Between a camera's base and the metal plate that it is screwed to, we want a layer that grips, so that the camera doesn't turn about its single screw when the gimbal swings it.

The plate is 40 mm wide. From a datum on its middle line, with y towards the camera's back, it runs from y -38 to 46. A 5 mm threaded hole lies at the datum, and a screw may end flush in it. The 1/4-20 camera screw, 6.35 mm thick, stands anywhere from y 10 to 22, as the camera is shifted for balance. It has 5.5 mm to spare above the plate, of which at least 4 mm must stay in the camera's thread.

The camera weighs up to 1.2 kg. One pad per aircraft, 60 a year, used outdoors.

Grip comes from a soft face under the screw's clamping force, so the pad is plain rubber, laser-cut from sheet and glued to the plate.

The screw allows at most 1.5 mm of thickness. I take 1 mm, which leaves 4.5 mm in the camera's thread. A thicker pad would also let the camera rock.

It is 38 mm wide, 1 mm inside the plate's edge on each side, and 50 mm long, from y -19 to 31. That surrounds the camera screw wherever it stands.

One slot, 8 mm wide, runs from y -4 to 26. It clears the camera screw over its whole travel, and also leaves the threaded hole open, so that a screw end there can't lift the pad. About 1,660 mm² of rubber remains.

CAD program (build123d, mm):

```python
"""Camera pad."""

from build123d import *

CAMERA_PLATE_W = 40
CAMERA_PAD_T = 1
TRIPOD_Y = 10
TRIPOD_SHIFT = 12
CUT = Mode.SUBTRACT

with BuildPart() as pad:
    with BuildSketch():
        with Locations((0, TRIPOD_SHIFT / 2)):
            RectangleRounded(CAMERA_PLATE_W - 2, 38 + TRIPOD_SHIFT, 3)
        with Locations((0, (TRIPOD_Y + TRIPOD_SHIFT) / 2)):
            SlotCenterToCenter(TRIPOD_Y + TRIPOD_SHIFT, 8, rotation=90, mode=CUT)
    extrude(amount=CAMERA_PAD_T)

result = pad.part
```
